Floor pan of a 110 g folding quadcopter; 200,000 a year. Datum: floor, centreline, nose toward −y.
- Upper shell: meets it at z 25.7 in front and z 12 behind y 9. Six 1.4 mm screws from below, at (±22.6, −27.6), (±24, 30.7), (±22, −46).
- Arms: turn about the first two pairs, undersides at z 25.7 and 3.7. Roots 8 high, bore 5.25 at the underside and 5.1 at the top. Each lifts 0.38 N at 65.5 mm.
- Each arm clicks against a loose leaf spring, 15.5 x 4 x 0.2.
- Battery: 28 wide, 65 long, slides in from the tail to y −14, underside z 4.1; its latch needs a catch.
- Board tray: screws at (±11.4, −16, 19.3), (±16.9, 18.6, 15).
- Video board: underside z 9.3, screws (±11.6, −32.2); camera looks down at (5.8, −22.8).
- Camera cradle: hangs below z 24.6, screws (±10.6, −43.3).
- Lamp board: upright, 28 wide, y −65.2.
- Bezel: its skirt hides the front edge. The screws at (±22, −46) clamp its eyes, 1.1 thick, at z 27.2; its feet at x ±16.4 end at y −63.6 and need stops.
- Battery plug: 8 wide, 4 high, underside z 12.4, held by its waist at y −16.1.
- Lamps shining down: 3 mm at (±17.6, 42.5), 4.8 mm at (−5.8, −22.8).
- The tail stands on this part.

Almost everything in the aircraft locates on this part, so I mould it in ABS with 1.1 mm walls and let posts and ribs do the locating.

The arms turn on drafted posts, 5.1 mm at the foot and 8.1 tall, which leaves the 8 mm roots 0.1 of end play. Lift bends a post by 0.38 × 65.5 = 25 N·mm, about 2 MPa at its foot with the screw hole counted. A socket in each post's top takes the upper shell's boss. Two forks beside it hold the leaf spring with its ends free.

The battery runs on two low rails. Bevelled ribs centre its nose before the contacts meet, and a ramped catch near the mouth takes the latch. The floor swells by 0.4 there to keep its wall.

In front the shell becomes a flat chin plate, with screw bosses reaching down for the cradle and slotted posts for the lamp board. Two tapered feet carry the tail.

The part in CadQuery (millimetres):

```python
"""Lower shell."""

import cadquery as cq
from math import acos, cos, radians, sin, tan

WALL, THIN, THICK, DRAFT = 1.1, 1.0, 1.2, 0.8
LEAD, FINE_LEAD = 0.3, 0.15  # chamfers that lead a fit in
GATE_ROOM = 0.4
BIG_PILOT, BIG_CLEAR, BIG_HEAD = 1.1, 1.6, 3.0
SMALL_PILOT = 0.95
BOSS_D, PILOT_DEPTH = 3.3, 4.6
FRONT_HINGE, FRONT_OPEN, FRONT_FOLD = (22.6, -27.6, 25.7), -30, 115
REAR_HINGE, REAR_OPEN, REAR_FOLD = (24.0, 30.7, 3.7), 27, -114
HINGES = [(FRONT_HINGE, FRONT_OPEN, FRONT_FOLD), (REAR_HINGE, REAR_OPEN, REAR_FOLD)]
TILT_AXIS = (0, -63, 12.1)
FRONT_Z, REAR_Z = FRONT_HINGE[2], REAR_HINGE[2]
CHIN_Z, BELLY_Z, HIP_Z, TOP_Z = FRONT_Z - WALL, REAR_Z - WALL, 12, 45
SEAM_STEP = (0, 9)
NOSE_LOW = [(0, -74.2), (11.5, -73.2), (20.5, -69.4), (26, -61), (27.7, -49.5), (27.7, -25.6), (15, -12.5)]
WAIST = 17.3
SPINE_LOW = [(WAIST, -40), (WAIST, 10), (16.4, 51, 4)]
HIP_LOW = [(13, 7), (29, 23.5, 2.5), (29.6, 36, 8), (21, 46, 10), (13, 49.5)]
HIP_FLOOR = [(13, 7.5), (28.6, 23.8, 2.5), (29.2, 35.6, 8), (20.5, 44.5, 10), (13, 47)]
BELLY_LOW = [(15.6, -32, 2), (15.6, 10), (15.6, 48, 3)]
BELLY_MID = [(WAIST, -39.8, 2), (WAIST, 10), SPINE_LOW[-1]]
BELLY_HIGH = [(17.5, -40, 2), (17.5, 10), (16.6, 51.2, 4)]
BEZEL_SEAM = [(0, -69.6, 70), (16, -67.6, 4.5), (22.8, -52.6, 5), (36, -52.6), (36, -90)]
SHELL_SCREW, TAB_Z, CHIN_DIMPLE = (22, -46), 27.2, (23.3, -36.6)
BEZEL_RIBS = [(16.4, -68.6, -63.6, FRONT_Z), (5, -70.8, -67.8, 34.4)]  # x, front, rear and underside
ARM_HALF = 5
POST_D = 5.1
POST_DRAFT = 0.55
POST_HEIGHT = 8.1
POST_SOCKET = 0.6
SLIT_ANGLE = 105
LEAF = (15.5, 4, 0.2)
LEAF_SPAN = 13.5
LEAF_BACK = 5.2  # from the hinge: with free ends it is bent 0.25 in a notch and 0.7 between them, 6 N and 820 MPa
CRADLE_SCREW = (10.6, 19.7)
FLEX_Y, FLEX_SLOT, TILT_LEAD, LEAD_HOLE = 6.5, 13.4, (-11, 14), (2.8, 4.2)  # the flex's 24 fingers and the leads' plugs pass
BATTERY_AT = (0, -14, 4.1)
BATTERY_HALF = 14
BATTERY_HEIGHT = 15
BAY_PLAY = 0.2
BAY_FLOOR_END = 41
LATCH_HALF = 5
LATCH_BARB = 52
LATCH_HOOK = 0.8
PLUG = (8, 4, 4)
PLUG_Z = 12.4
BULKHEAD_Y = -16.1
BAY_TOP, GUIDE_Y, GUIDE_HALF = BATTERY_AT[2] + BATTERY_HEIGHT + BAY_PLAY, -4, 0.85
TRAY_SKIRT_Z = 15
TRAY_SCREWS = [(11.4, -16, BAY_TOP), (16.9, 18.6, TRAY_SKIRT_Z)]
VIDEO_BOARD, VIDEO_AT, VIDEO_SCREW = (28, 18, 0.8), (0, -27, 9.3), (11.6, -32.2)
LAMP_BOARD = (28, 8.5, 0.8)
LAMP_Y = -65.2
LED_D = 3
DOWN_CAMERA, BELLY_LAMP, ANTENNA_HOLE = (5.8, -22.8), (-5.8, -22.8), (12.6, -28.4)
TAIL_LAMP, FOOT, BELLY_PITCH = (17.6, 42.5, 6.2), (12.2, 33), 3.4


def both(half):
    """A whole outline from its right half."""
    return [(-p[0], *p[1:]) for p in half[::-1] if p[0]] + list(half)


def polar(radius, angle, centre=(0, 0)):
    return centre[0] + radius * cos(radians(angle)), centre[1] + radius * sin(radians(angle))


def outline(corners, z=0.0, inset=0.0, curve=(0, 0)):
    """A closed wire at height z through corners (x, y) or (x, y, radius), moved in by inset. The corners from curve[0] to curve[1] lie on one spline."""
    points = [cq.Vector(c[0], c[1], z) for c in corners]
    ways = [(b - a).normalized() for a, b in zip(points, points[1:] + points[:1])]
    hand = 1 if sum(a.cross(b).z for a, b in zip(points, points[1:] + points[:1])) > 0 else -1
    edges, ends = [], []
    for k, corner in enumerate(corners):
        into, out = ways[k - 1], ways[k]
        point = points[k] + cq.Vector(0, 0, hand).cross(into + out) * (inset / (1 + into.dot(out)))
        if len(corner) < 3:
            ends.append((point, None, point))
            continue
        radius = max(corner[2] - inset * (1 if into.cross(out).z * hand > 0 else -1), 0.2)
        half_turn = acos(into.dot(out)) / 2
        middle = point + (out - into).normalized() * (radius * (1 / cos(half_turn) - 1))
        reach = radius * tan(half_turn)
        ends.append((point - into * reach, middle, point + out * reach))
    for k, (start, middle, end) in enumerate(ends):
        if middle is not None:
            edges.append(cq.Edge.makeThreePointArc(start, middle, end))
        if not curve[0] <= k < curve[1]:
            edges.append(cq.Edge.makeLine(end, ends[(k + 1) % len(ends)][0]))
        elif k == curve[0]:
            through = [e[0] for e in ends[k:curve[1] + 1]]
            leads = [ways[k - 1] * (through[1] - through[0]).Length, ways[curve[1]] * (through[-1] - through[-2]).Length]
            edges.append(cq.Edge.makeSpline(through, tangents=leads, parameters=[float(i) for i in range(len(through))], scale=False))
    return cq.Wire.assembleEdges(edges)


def prism(corners, z0, z1, draft=0.0, inset=0.0, curve=(0, 0)):
    """The outline at z0, drawn to z1 and narrowing by draft."""
    base = outline(corners, z0, inset, curve)
    if not draft:
        return cq.Solid.extrudeLinear(base, [], cq.Vector(0, 0, z1 - z0))
    return cq.Solid.makeLoft([base, outline(corners, z1, inset + abs(z1 - z0) * tan(radians(draft)), curve)], True)


def block(x0, x1, y0, y1, z0, z1, draft=0.0, radius=0.0):
    return prism([(x, y, radius) if radius else (x, y) for x, y in ((x0, y0), (x1, y0), (x1, y1), (x0, y1))], z0, z1, draft)


def peg(at, d, z0, z1, draft=0.0):
    """A boss, or the pin of a hole: d across at z0, narrowing toward z1."""
    base, way, height = cq.Vector(at[0], at[1], z0), cq.Vector(0, 0, 1 if z1 > z0 else -1), abs(z1 - z0)
    if draft:
        return cq.Solid.makeCone(d / 2, d / 2 - height * tan(radians(draft)), height, base, way)
    return cq.Solid.makeCylinder(d / 2, height, base, way)


def pin(at, d, z0, z1, lead=LEAD, draft=0.0):
    """A peg whose tip at z1 has a lead-in."""
    return cq.Workplane(obj=peg(at, d, z0, z1, draft)).faces(">Z" if z1 > z0 else "<Z").chamfer(lead).val()


def boss(at, root, tip):
    """A screw's boss, which widens from its tip to its root."""
    return pin(at, BOSS_D + 2 * abs(root - tip) * tan(radians(0.6)), root, tip, FINE_LEAD, 0.6)


def across(profile, x0, x1):
    """A side profile (y, z) drawn along x."""
    return cq.Workplane("YZ", origin=(x0, 0, 0)).polyline(profile).close().extrude(x1 - x0).val()


def pair(*shapes):
    """The shapes, and their mirror images on the left."""
    return cq.Workplane().newObject([*shapes, *(shape.mirror("YZ") for shape in shapes)])


def lower_body(inset=0.0):
    """Belly, and the wings under the rear hinges."""
    belly = [outline(both(plan), z, inset) for plan, z in ((BELLY_LOW, BELLY_Z), (BELLY_MID, HIP_Z), (BELLY_HIGH, FRONT_Z + 2))]
    hips = [outline(both(HIP_FLOOR), BELLY_Z, inset), outline(both(HIP_LOW), HIP_Z + 0.5, inset)]
    body = cq.Workplane(obj=cq.Solid.makeLoft(belly, True)).union(cq.Solid.makeLoft(hips, True))
    if inset:
        body = body.intersect(cq.Workplane(origin=(0, 0, BELLY_Z + inset)).box(200, 200, 100, centered=(True, True, False)))
    return body


def below_seam():
    """All below the seam between the shells, which steps down ahead of the hips."""
    return across([(-110, FRONT_Z), (SEAM_STEP[0], FRONT_Z), (SEAM_STEP[1], HIP_Z), (90, HIP_Z), (90, -30), (-110, -30)], -70, 70)


def bezel_zone():
    return prism(both(BEZEL_SEAM), CHIN_Z - 4, TOP_Z + 3, DRAFT, -0.3)


def hinge_pocket(hinge, opened, fold, height, draft):
    """What an arm's root sweeps; its two sides are the arm's stops."""
    way = 1 if fold > 0 else -1
    first, last = polar(ARM_HALF + 0.02, opened - 90 * way, hinge), polar(ARM_HALF + 0.02, opened + fold + 90 * way, hinge)
    plan = [first, polar(16, opened, first), polar(24, opened + fold / 2, hinge), polar(19, opened + fold, last), last, hinge[:2]]
    return prism(plan, hinge[2], hinge[2] + height, draft).fuse(peg(hinge, 2 * ARM_HALF + 0.5, hinge[2], hinge[2] + height, draft))


def rear_pockets():
    return pair(hinge_pocket(REAR_HINGE, REAR_OPEN, REAR_FOLD, HIP_Z, -DRAFT))


def leaf_place(hinge, opened, fold):
    """On the hinge, with x toward the nose of its detent spring."""
    return cq.Location(cq.Vector(*hinge), cq.Vector(0, 0, 1), opened + fold + SLIT_ANGLE * fold / abs(fold))


def leaf_posts(z0, z1):
    """Two forks in which a detent spring's ends are free to turn and slide."""
    end, near, far = LEAF[0] / 2 + 0.15, LEAF_BACK - 1.6, LEAF_BACK + 1.4
    fork = [(LEAF_BACK, LEAF_SPAN / 2), (far, LEAF_SPAN / 2), (far, end + THICK), (near, end + THICK), (near, end - 0.9), (LEAF_BACK - 0.9, end - 0.9), (LEAF_BACK - 0.45, end), (LEAF_BACK, end)]
    return [prism([(x, way * y) for x, y in fork], z0, z1, 0.55) for way in (-1, 1)]


def lower_mouth():
    return block(-BATTERY_HALF - 0.2, BATTERY_HALF + 0.2, BAY_FLOOR_END, 58, BELLY_Z - 1, HIP_Z + 1, -DRAFT)


SHELL_SEATS = [*((x, y, z + POST_HEIGHT - POST_SOCKET - THICK) for (x, y, z), _, _ in HINGES), (*SHELL_SCREW, TAB_Z - WALL)]


def screw_wells():
    """The sunk holes of the shell's screws, up to the seats of their heads."""
    return pair(*(peg(seat, BIG_HEAD + 0.1, mouth - 1, seat[2], 0.6) for seat, mouth in zip(SHELL_SEATS, (CHIN_Z, BELLY_Z, CHIN_Z))))


def lead_hole(y, z0, z1):
    """The way of the tilt motor's lead and its plug; y is that of the tilt axis."""
    (x, dy), (wide, long) = TILT_LEAD, LEAD_HOLE
    return block(x - wide / 2, x + wide / 2, y + dy - long / 2, y + dy + long / 2, z0, z1, radius=0.6)


battery_y, battery_z = BATTERY_AT[1:]
cradle_screw = (CRADLE_SCREW[0], TILT_AXIS[1] + CRADLE_SCREW[1])
shell = lower_body().intersect(below_seam())

# The chin plate, which the bezel's skirt hides at the front
shell = shell.union(prism(both(NOSE_LOW), CHIN_Z, FRONT_Z, curve=(2, 10)).cut(bezel_zone()))
chin = prism(both(NOSE_LOW), CHIN_Z, FRONT_Z, 0, WALL + 0.15, (2, 10))
shell = shell.union(chin.cut(block(-20, 20, -80, chin.BoundingBox().ymin + GATE_ROOM, CHIN_Z - 1, FRONT_Z + 1)))
shell = shell.cut(lower_body(WALL)).cut(lower_mouth()).cut(rear_pockets())

# Hinge posts with a socket for the upper shell's boss, the forks of the detent springs, and a buttress behind each front arm's open stop
for hinge, opened, fold in HINGES:
    top = hinge[2] + POST_HEIGHT
    post = pin(hinge, POST_D, hinge[2] - 0.5, top, LEAD, POST_DRAFT).cut(peg(hinge, BOSS_D + 0.1, top - POST_SOCKET, top))
    shell = shell.union(pair(post, *(fork.moved(leaf_place(hinge, opened, fold)) for fork in leaf_posts(-0.5, LEAF[1]))))
buttress = block(3.4, 6.8, -ARM_HALF - 2.4, -ARM_HALF - 0.02, -0.5, 2.8)
shell = shell.union(pair(buttress.moved(cq.Location(cq.Vector(*FRONT_HINGE), cq.Vector(0, 0, 1), FRONT_OPEN))))
shell = shell.union(pair(peg(SHELL_SCREW, 5.2, CHIN_Z + 0.5, TAB_Z), block(25.3, 26.3, -42.5, -38.5, CHIN_Z + 0.5, FRONT_Z + 1.5)))

# Battery bay: rails and the latch's catch with ramps at the mouth, side guides, the bulkhead, and the tray's bosses
ramp = lambda front, top: [(front, REAR_Z - 0.5), (BAY_FLOOR_END - 0.1, REAR_Z - 0.5), (BAY_FLOOR_END - 0.1, REAR_Z), (BAY_FLOOR_END - 1.6, top), (front, top)]
catch = battery_y + LATCH_BARB + 0.2
shell = (
    shell
    .union(pair(across(ramp(battery_y - 1, battery_z), 8.5, 9.5)))
    .union(across(ramp(catch, battery_z - 0.05), -LATCH_HALF - 2, LATCH_HALF + 2))
    .union(pair(block(BATTERY_HALF + BAY_PLAY, BATTERY_HALF + BAY_PLAY + THICK, 10, BAY_FLOOR_END + 2, REAR_Z - 0.5, REAR_Z + 2.8),
                *(boss(at, REAR_Z - 0.5, at[2]) for at in TRAY_SCREWS)))
)

# A pair of bevelled ribs centres the battery's nose within 0.1 before its socket meets the plug, and locates the tray
guide = [(BATTERY_HALF, GUIDE_Y - GUIDE_HALF), (19, GUIDE_Y - GUIDE_HALF), (19, GUIDE_Y + GUIDE_HALF), (BATTERY_HALF + 0.6, GUIDE_Y + GUIDE_HALF), (BATTERY_HALF, GUIDE_Y + 0.15)]
room = lower_body(WALL / 2).val()
bulkhead = block(-18, 18, BULKHEAD_Y, BULKHEAD_Y + 1.2, BELLY_Z, PLUG_Z + PLUG[2], 0.55)
inside = [block(7.4, 8.6, VIDEO_AT[1] + VIDEO_BOARD[1] / 2 + 0.3, battery_y + 0.08, BELLY_Z, battery_z + 9, 0.55),
          block(12.4, 13.6, VIDEO_AT[1] + VIDEO_BOARD[1] / 2 - 1.2, BULKHEAD_Y + 0.5, BELLY_Z, VIDEO_AT[2], 0.55),
          block(14.3, 19, FRONT_HINGE[1] + 5.2, FRONT_HINGE[1] + 8.5, BELLY_Z, FRONT_Z - 0.05, 0.55),
          prism(guide, BELLY_Z, FRONT_Z - 0.3, 0.55),
          peg(VIDEO_SCREW, BOSS_D, BELLY_Z, VIDEO_AT[2], 0.6)]
shell = shell.union(bulkhead.intersect(room)).union(pair(*(shape.intersect(room) for shape in inside)))
shell = shell.union(pair(block(14.75, 15.9, GUIDE_Y - THICK / 2, GUIDE_Y + THICK / 2, FRONT_Z - 1, FRONT_Z + 1.5), peg(TAIL_LAMP, 5.1, REAR_Z - 0.5, TAIL_LAMP[2])))
shell = shell.cut(block(-PLUG[0] / 2 + 0.8, PLUG[0] / 2 - 0.8, BULKHEAD_Y - 1, BULKHEAD_Y + 2, PLUG_Z + 0.8, PLUG_Z + 6))

# Stops behind the bezel's feet; slotted posts for the lamp board; bosses and pegs for the cradle
foot_x, _, foot_y, _ = BEZEL_RIBS[0]
shell = shell.union(pair(block(foot_x - 1, foot_x + 1, foot_y + 0.1, foot_y + 0.1 + THICK, CHIN_Z + 0.5, FRONT_Z + 1.5, 5)))
lamp_x = LAMP_BOARD[0] / 2
lamp_post = block(lamp_x - 1.2, lamp_x + 1.2, LAMP_Y - 1.9, LAMP_Y + 1.1, CHIN_Z + 0.5, FRONT_Z + 3)
lamp_slot = block(0, lamp_x + 0.1, LAMP_Y - LAMP_BOARD[2] - 0.1, LAMP_Y + 0.1, FRONT_Z, FRONT_Z + 5)
shell = shell.union(pair(lamp_post.cut(lamp_slot)))
shell = shell.union(pair(peg(cradle_screw, BOSS_D, CHIN_Z + 0.5, TILT_AXIS[2], 0.6), pin((8, TILT_AXIS[1] + 3), 1.8, CHIN_Z + 0.5, CHIN_Z - THIN)))

# Belly: feet, a frame with ribs, and the rim round the down camera and its lamp
shell = shell.union(pair(peg(FOOT, 3.8, BELLY_Z + 0.5, 0, 12), block(13.6, 14.6, -31.2, 28, BELLY_Z + 0.5, BELLY_Z - 0.7),
                         *(block(x - 0.5, x + 0.5, front, 28, BELLY_Z + 0.5, BELLY_Z - 0.6) for x, front in ((2, -18), (6, -18), (10, -20.4)))))
shell = shell.union(block(-14.2, 14.2, -31.7, -30.7, BELLY_Z + 0.5, BELLY_Z - 0.7))
for k in range(-3, 4):
    shell = shell.union(block(k * BELLY_PITCH - 0.45, k * BELLY_PITCH + 0.45, -31, -25.4 if abs(k) == 3 else -27.6, BELLY_Z + 0.5, BELLY_Z - 0.6))
camera_rim = (
    cq.Workplane(origin=(0, DOWN_CAMERA[1], BELLY_Z - 0.8))
    .slot2D(2 * DOWN_CAMERA[0] + 10.6, 10.6)
    .slot2D(2 * DOWN_CAMERA[0] + 8.6, 8.6)
    .extrude(1.2)
)
shell = shell.union(camera_rim).union(peg(DOWN_CAMERA, 6.6, BELLY_Z + 0.5, BELLY_Z - 0.6))

# The floor swells by 0.4 under the latch's pocket, to keep its wall
shell = shell.union(block(-LATCH_HALF - 2.3, LATCH_HALF + 2.3, catch - 5, catch + 1.8, BELLY_Z + 0.1, BELLY_Z - 0.4, 60, 1.5))

# Holes
for at, d in [(DOWN_CAMERA, 3.2), (BELLY_LAMP, 4.9), (ANTENNA_HOLE, 1.2)]:
    shell = shell.cut(peg(at, d, 0, REAR_Z + 1))
shell = (
    shell
    .cut(cq.Workplane(origin=(0, -30, 0)).rarray(BELLY_PITCH, 1, 6, 1).rect(2.4, 1.2).extrude(REAR_Z + 1))
    .cut(block(-LATCH_HALF - 0.5, LATCH_HALF + 0.5, catch - 3.2, catch, battery_z - LATCH_HOOK - 0.1, REAR_Z + 1))
    .cut(block(-FLEX_SLOT / 2, FLEX_SLOT / 2, TILT_AXIS[1] + FLEX_Y - 1.5, TILT_AXIS[1] + FLEX_Y + 4, CHIN_Z - 1, FRONT_Z + 1, radius=1))
    .cut(screw_wells())
    .cut(lead_hole(TILT_AXIS[1], CHIN_Z - 1, FRONT_Z + 1))
    .cut(pair(peg(CHIN_DIMPLE, 2.8, CHIN_Z - 0.1, CHIN_Z + 0.3, 30)))
    .cut(pair(*(peg(at, BIG_PILOT, at[2], at[2] - PILOT_DEPTH) for at in TRAY_SCREWS)))
    .cut(pair(*(peg(at, BIG_CLEAR, 5, 40) for at in (FRONT_HINGE, REAR_HINGE, SHELL_SCREW)), peg(TAIL_LAMP, LED_D + 0.1, 0, 8),
              peg(cradle_screw, BIG_PILOT, TILT_AXIS[2], TILT_AXIS[2] + PILOT_DEPTH), peg(VIDEO_SCREW, SMALL_PILOT, VIDEO_AT[2], VIDEO_AT[2] - 3.9)))
)

result = shell
```
